Design the mount for a syringe pump's belt-drive motor and for the slotted sensor that straddles a 34 mm disc on its shaft; it hangs under the deck, in a dry case at 5 to 40 °C, 600 a year. From the motor's face and the deck's underside, two M4 threads above holes in the deck lie 15 mm along the shaft and 24 mm to each side, the shaft 35.1 mm down, the base 62 mm down, and the sensor's foot 57.4 mm down, its M3 holes 10.7 and 29.7 mm along. The 0.28 kg motor has a 22 mm boss and four M3 threads on a 31 mm square, comes with pulley and disc fitted, must shift 3 mm up and 1 mm down to fit and tighten the belt, and takes an upward belt pull of at least 0.18 N m / 6.37 mm = 28 N.

Motor and sensor have to stay true to each other, so one piece carries both: a U of 2.28 mm DC01 steel, laser cut, bent and zinc plated. At 600 a year that needs no tool of its own.

The upper flange is two ears, 36 mm apart, so the 34 mm disc passes between them. The boss slot, 22.4 mm wide, is open at the top. The disc would not go through a closed boss hole, and it has to enter the sensor's gap from above. Four upright slots, 3.4 mm wide and 4 mm between end centres, give the motor its 3 mm up and 1 mm down.

The lower flange is a shelf only 16 mm wide, so a key reaches the deck screws, 24 mm off centre, straight from below. Its tapped M3 holes have 2.28 / 0.5 = 4.6 turns of thread. The belt pulls the ears against the deck, so its pull does not hang on the deck screws.

CAD program (build123d, mm):

```python
"""Motor bracket.

x = 0 is the motor's face, and x runs along the shaft. z counts up from the table
on which the pump stands, so the deck's underside lies at z = 69.48 (CEILING).
"""

from build123d import *

SHEET = 1.52
DECK_Z = 71
CEILING = DECK_Z - SHEET
CLEAR_M3 = 3.4
CLEAR_M4 = 4.5
BLOCK_END = 134
AXIS_H = 12
HOLDER_L = 69.5
HOLDER_X = BLOCK_END - HOLDER_L
AXIS_Z = DECK_Z + AXIS_H
MOUNT_Y = 24
HOLDER_MOUNTS = (21.5, 60)
PLATE, PLATE_R = 2.28, 2.3
CENTRES = 48.58
MOTOR_X = 71
MOTOR_Z = AXIS_Z - CENTRES
MOTOR_HOLES = 31
MOTOR_BOSS = 22
PULLEY_X = 75
PULLEY_L = 16
TIGHTEN, SLACKEN = 1, 3  # the motor's travel in its slots
MOUNT_HALF, MOUNT_LOW, EAR_L, EAR_GAP, EAR_DROP, SHELF_L, SHELF_W = 32, 9.8, 24, 36, 10, 36, 16
DISC_T = 0.46
SENSOR_X = PULLEY_X + PULLEY_L + DISC_T / 2
SENSOR_HOLES = 19
UP, DOWN = (Align.CENTER, Align.CENTER, Align.MIN), (Align.CENTER, Align.CENTER, Align.MAX)


def box(xs, ys):
    """A rectangle between two x and two y."""
    return Polygon((xs[0], ys[0]), (xs[1], ys[0]), (xs[1], ys[1]), (xs[0], ys[1]), align=None, mode=Mode.PRIVATE)


def channel(xs, ys, radius, thickness):
    """The section of a U of sheet that opens toward +x, given by its outside."""
    with BuildSketch() as section:
        with Locations((xs[1], sum(ys) / 2)):
            RectangleRounded(2 * (xs[1] - xs[0]), ys[1] - ys[0], radius + thickness)
            RectangleRounded(2 * (xs[1] - xs[0] - thickness), ys[1] - ys[0] - 2 * thickness, radius, mode=Mode.SUBTRACT)
        add(box(xs, ys), mode=Mode.INTERSECT)
    return section.sketch


knee = PLATE_R + PLATE
with BuildPart() as bracket:
    with BuildSketch(Plane.XZ):
        add(channel((0, SHELF_L), (MOUNT_LOW, CEILING), PLATE_R, PLATE))
    extrude(amount=MOUNT_HALF, both=True)
    with Locations((SHELF_L, 0, CEILING)):  # two ears, with the belt between them
        Box(2 * (SHELF_L - EAR_L), 2 * MOUNT_HALF, PLATE, align=DOWN, mode=Mode.SUBTRACT)
        Box(2 * SHELF_L, EAR_GAP, EAR_DROP, align=DOWN, mode=Mode.SUBTRACT)
    with Locations((0, 0, MOUNT_LOW)), GridLocations(0, MOUNT_HALF + SHELF_W, 1, 2):  # the sensor's shelf
        Box(2 * SHELF_L, MOUNT_HALF, knee, align=UP, mode=Mode.SUBTRACT)
    with BuildSketch(Plane.YZ):  # NEMA 17: the motor drops in from above, with pulley and disc, and its slots tension the belt
        SlotCenterPoint((0, CEILING), (0, MOTOR_Z - TIGHTEN), MOTOR_BOSS + 0.4)
        with Locations((0, MOTOR_Z + (SLACKEN - TIGHTEN) / 2)), GridLocations(MOTOR_HOLES, MOTOR_HOLES, 2, 2):
            SlotCenterToCenter(SLACKEN + TIGHTEN, CLEAR_M3, rotation=90)
    extrude(amount=PLATE, mode=Mode.SUBTRACT)
    with Locations((HOLDER_X + HOLDER_MOUNTS[0] - MOTOR_X, 0, CEILING)), GridLocations(0, 2 * MOUNT_Y, 1, 2):
        Hole(CLEAR_M4 / 2, PLATE)
    with Locations((SENSOR_X - MOTOR_X, 0, MOUNT_LOW + PLATE)), GridLocations(SENSOR_HOLES, 0, 2, 1):
        Hole(1.5, PLATE)  # M3

result = bracket.part
```
